Two long members carry the floor bed of a work positioner, one on each side. A column stands at either end, and 500 kg of work turns between them. Lengths count from the bed's end, widths from its middle line, heights from the floor.

- Below: four anchored pads, their tops at 20, each 100 long, centred at 50, 883, 1,717 and 2,550.
- Above: a column's foot plate on the first and last 250, its underside at 100, with a thin deck between.
- Inside: cross members end at 196 and are welded on.
- Outside: M16 anchor bolts at 315, with 30 mm washers.
- End covers close the bed at 4 and 2,596.
- Load on one member: up to 5.1 kN down at each end, centred no further in than 300.
- Everything is joined by welding and painted; nothing is machined afterwards.
- 800 a year.

Pads and foot plates leave a height of exactly 80, and the cross members and anchor bolts leave about 100 of width. A standard 80 x 80 square tube fits both and puts its outer flank at 276, with 24 to the washers. It also gives flat sides to weld to and resists twist, which an open channel does poorly.

The worst place is between the first two pads. There 5.1 kN at 300 from the end gives 5,100 x 250 x 583 / 833 = 0.89 kN m. With a 4 mm wall that is 32 MPa and a sag of 0.2 mm. Stiffness matters more than strength here, since sag tilts the column.

The tube is mild steel, sawn square to 2,592, and has no holes: pads, plates and members are all welded on, so the saw is the only machine it sees.

The part in build123d (millimetres):

```python
"""Bed rail, along x about its own middle, which lies 1,300 from the bed's end, 236 from its middle line and 60 above the floor."""

from build123d import *

BED_LENGTH = 2600
TUBE = 80
TUBE_WALL = 4
TUBE_CORNER = 8
TUBE_CAP = 4
RAIL_LENGTH = BED_LENGTH - 2 * TUBE_CAP
length = RAIL_LENGTH

with BuildPart() as tube:
    with BuildSketch(Plane.YZ):
        RectangleRounded(TUBE, TUBE, TUBE_CORNER)
        RectangleRounded(TUBE - 2 * TUBE_WALL, TUBE - 2 * TUBE_WALL, TUBE_CORNER - TUBE_WALL, mode=Mode.SUBTRACT)
    extrude(amount=length / 2, both=True)

result = tube.part
```
